This part is the metal barrel of a wire ferrule. It is crimped onto a 2.5 mm² stranded conductor, about 2.0 mm across, and then clamped in a terminal. It carries 24 A, and the crimp must hold 50 N for 60 s.

Crimp dies and terminals need 2.5 mm outside, a 2.2 mm clear bore and 8 mm of bare length ahead of the datum, which is the front face of a nylon collar. Behind the datum the collar has a 2.4 mm bore. From 1.54 mm it opens at 40° to the axis, over an edge of 0.5 mm radius, to 3.0 mm diameter at 1.90 mm. It stays 3.0 mm wide up to 2.13 mm, where a funnel for the strands begins.

The barrel can only enter from the funnel's side. It must not shift under 15 N either way, nor catch 0.25 mm strands. Indoor use; 20 million a year.

The barrel has to conduct, fold around the strands and be formed at one end, so I choose annealed ETP copper. Seamless drawn tube has no joint to open in the crimp. It is cut to about 10.2 mm, tumbled, and tinned to keep the contact faces clean.

The given bore and outside leave a 0.15 mm wall. The tube goes in straight, with a 0.1 mm radius on the tip to lead it into the tighter 2.4 mm bore. Its rear end is then spread at 40° against the collar's seat, which takes a forward push. The rim is 3.1 mm across, so it bites 0.05 mm into the 3.0 mm wall and helps against a backward push.

The inside of the flare lines up with the start of the funnel, leaving a groove of about 0.10 mm, too narrow for a strand. Bend radii of 0.5 mm outside and 0.65 mm inside keep the wall even. The rim stretches by 24% outside, so soft temper is a condition of purchase.

The model, in CadQuery:

```python
"""Tube. Seamless barrel of even wall, flared at the wire's entry."""

from math import cos, radians, sin, tan
import cadquery as cq

BORE_D = 2.2  # DIN 46228-4, for a 2.5 mm2 flexible conductor to IEC 60228
TUBE_WALL = 0.15
BARREL_L = 8  # DIN 46228-4, bare length for the crimp die and the terminal
TIP_R = 0.1
NECK_L = 1.6  # straight length in the collar's nose
FLARE_D = 3.1  # rim of the flare
FLARE_ANGLE = 40  # of the flare and its seat, to the axis
FLARE_R = 0.5  # bend at the flare's root
TUBE_D = BORE_D + 2 * TUBE_WALL
RIM_Z = NECK_L + (FLARE_D - TUBE_D) / 2 / tan(radians(FLARE_ANGLE))


def corner(sketch, point):
    """The vertex of a sketch at a point."""
    return sketch.reset().vertices(cq.selectors.NearestToPointSelector((*point, 0)))


flare = radians(FLARE_ANGLE)
tip = (TUBE_D / 2, -BARREL_L)
root = (TUBE_D / 2, NECK_L)
entry = (FLARE_D / 2 - TUBE_WALL * cos(flare), RIM_Z + TUBE_WALL * sin(flare))
throat = (BORE_D / 2, NECK_L + TUBE_WALL * tan(flare / 2))
start = (BORE_D / 2, -BARREL_L)

wall = cq.Sketch().polygon([start, tip, root, (FLARE_D / 2, RIM_Z), entry, throat, start])
wall = corner(wall, tip).fillet(TIP_R)
wall = corner(wall, root).fillet(FLARE_R)
wall = corner(wall, throat).fillet(FLARE_R + TUBE_WALL).reset()

tube = cq.Workplane("XZ").placeSketch(wall).revolve(360, (0, 0, 0), (0, 1, 0))

result = tube
```
